A rod is wanted to carry a spring piston's push down to a soft PTFE poppet, and to pull it up again. Zero is the poppet's flat back; all in mm.

The back is flat to about radius 11.8, then its thin web rises outward at 30° and needs backing while shut; the corner between them is rounded to radius 4. An M10 stud on the poppet reaches up to 28.2, its top 20 threaded, its lowest 6.2 plain and 10 across. The rod slides 6.4 up through a guide bore of 16 diameter, from 13.6 to 24.1, which holds an O-ring. Below the guide is a room of radius 17.5. The piston has a 16 mm socket, seats at 37.7, and is tapped M8 for 20 above that; a 6.8 hole runs on up through it.

Push 1,120 N, pull up to 200 N. The web must not be twisted during assembly. Acid vapour can reach the rod. The liquid under the poppet can be at 130 °C. 5,000 a year.

Acid vapour rules out bare metal, and the loads are modest, so the stem is PVDF, turned from rod.

Its foot is a plate 34 mm across and 6.5 mm high. Open, its top reaches 12.9, under the guide at 13.6. The underside copies the poppet's back, flat and then rising at 30°, so it spreads the push and backs the web.

The shaft is 15.8 mm across, 0.1 mm a side free in the guide. An M10 thread from 6.5 to 30.5 takes the stud. Below it the mouth is bored out plain, 10.2 mm across. A thread that started right at the mouth would run its 8.5 mm crests into the stud's plain 10 mm root: 0.75 mm a side too tight over 6.2 mm, so the stud might jam or shear before the plate meets the poppet. All 20 mm of the stud's thread engage above the plain bore, which ends level with the plate's top and so doesn't thin the shaft. Round the threaded hole the push gives 1,120 / 117 = 9.5 MPa, against about 50 MPa yield at room temperature. At the liquid's 130 °C PVDF yields at only about 15 MPa, so a hot foot holds by about 1.6 times, and a long hot spell under the full push has to prove its creep.

On top, a shoulder at 37.7 meets the piston, and an M8 stud 18 mm long with a relief at its root holds it. A slot 1.5 mm wide in the stud's tip takes a screwdriver through the piston's hole, which holds the stem while the piston is screwed on.

The part in OpenSCAD (millimetres):

```openscad
// Stem. Its plate spreads the springs' load over the poppet's back, and backs the web.

$fn = 96;
eps = 0.01;

PLAY = 0.1;  // a side, off the inner part of a fit
LEAD_W = 0.6;  // lead-in wherever a seal is pushed home
LEAD_L = 1.5;
M8 = [8, 1.25, 6.8];  // diameter, pitch, tap drill; each engages two diameters
M10 = [10, 1.5, 8.5];
CHAMBER_R = 24;
LEDGE_Z = 57;
WEB_R = 7;
WEB_T = 0.7;
WEB_SLOPE = 30;
CROWN = [CHAMBER_R - WEB_R * sin(WEB_SLOPE), -WEB_R * cos(WEB_SLOPE)];  // centre of the web's arch
BACK_Z = -2.2;
BACK_FILLET = 4;
RELIEF_W = 2;
GUIDE_R = 8;
DRIVER_W = 1.5;
DRIVER_DEPTH = 3;
STEM_Z = LEDGE_Z + BACK_Z;
STEM_R = GUIDE_R - PLAY;
STEM_TOP = 92.5;
STEM_STUD = 2 * M8[0] + RELIEF_W;
STEM_L = STEM_TOP - STEM_Z;
STEM_THREAD = 30.5;
STEM_HOLE = 33;
MOUTH_R = 5.1;  // plain below the thread, to clear the 10 mm root of the poppet's stud
MOUTH_H = 6.5;
PLATE_R = 17;
PLATE_H = 6.5;
BACKING_EDGE = 1.2;

function unit(v) = v / norm(v);

// Points of the arc that rounds the corner b between a and c
function fillet(a, b, c, radius, steps = 12) =
    let (
        u = unit(a - b),
        v = unit(c - b),
        angle = acos(u * v),
        centre = b + unit(u + v) * radius / sin(angle / 2),
        start = b + u * radius / tan(angle / 2) - centre,
        from = atan2(start.y, start.x),
        sweep = sign(cross(b - a, c - b)) * (180 - angle)
    )
    [for (i = [0 : steps])
        centre + radius * [cos(from + sweep * i / steps), sin(from + sweep * i / steps)]];

// A closed outline through [radius, height] corners; a third number rounds that corner.
module section(corners) {
    n = len(corners);
    points = [for (corner = corners) [corner[0], corner[1]]];
    polygon([for (i = [0 : n - 1])
        each len(corners[i]) == 3
            ? fillet(points[(i + n - 1) % n], points[i], points[(i + 1) % n], corners[i][2])
            : [points[i]]]);
}

// A point about the centre of the web's arch; the angle counts from its crown, outward.
function on_arch(radius, angle) = CROWN + radius * [sin(angle), cos(angle)];

// A corner at radius r on the web's cone, which falls inward from the arch: on its wet underside, or so far above it.
function on_cone(r, above = 0) =
    let (end = on_arch(WEB_R + above, -WEB_SLOPE))
    [r, end.y - (end.x - r) * tan(WEB_SLOPE)];

// Where the dry side meets the poppet's flat back.
function back_r() = (BACK_Z - on_cone(0, WEB_T).y) / tan(WEB_SLOPE);

// Corners of a threaded end, from its shoulder at the height z over the relief to its tip.
function stud(size, length, z = 0) =
    let (r = size[0] / 2, root = size[2] / 2 - 0.25)
    [
        [root, z], [root, z + RELIEF_W], [r, z + RELIEF_W],
        [r, z + length - r + root], [root, z + length], [0, z + length]
    ];

module stem() {
    difference() {
        rotate_extrude()
            section([
                [0, 0],
                [back_r(), 0, BACK_FILLET],
                [PLATE_R, (PLATE_R - back_r()) * tan(WEB_SLOPE), BACKING_EDGE],
                [PLATE_R, PLATE_H],
                [STEM_R, PLATE_H, 0.4],
                [STEM_R, STEM_L - LEAD_L],
                [STEM_R - LEAD_W, STEM_L],
                each stud(M8, STEM_STUD, STEM_L)
            ]);

        translate([0, 0, -eps]) {
            cylinder(r = M10[2] / 2, h = STEM_HOLE + eps);
            cylinder(r = M10[0] / 2, h = STEM_THREAD + eps);
            cylinder(r = MOUTH_R, h = MOUTH_H + eps);
        }

        // A screwdriver down the piston's post holds the stem, so that the web isn't twisted
        translate([0, 0, STEM_L + STEM_STUD])
            cube([2 * STEM_R, DRIVER_W, 2 * DRIVER_DEPTH], center = true);
    }
}

stem();
```
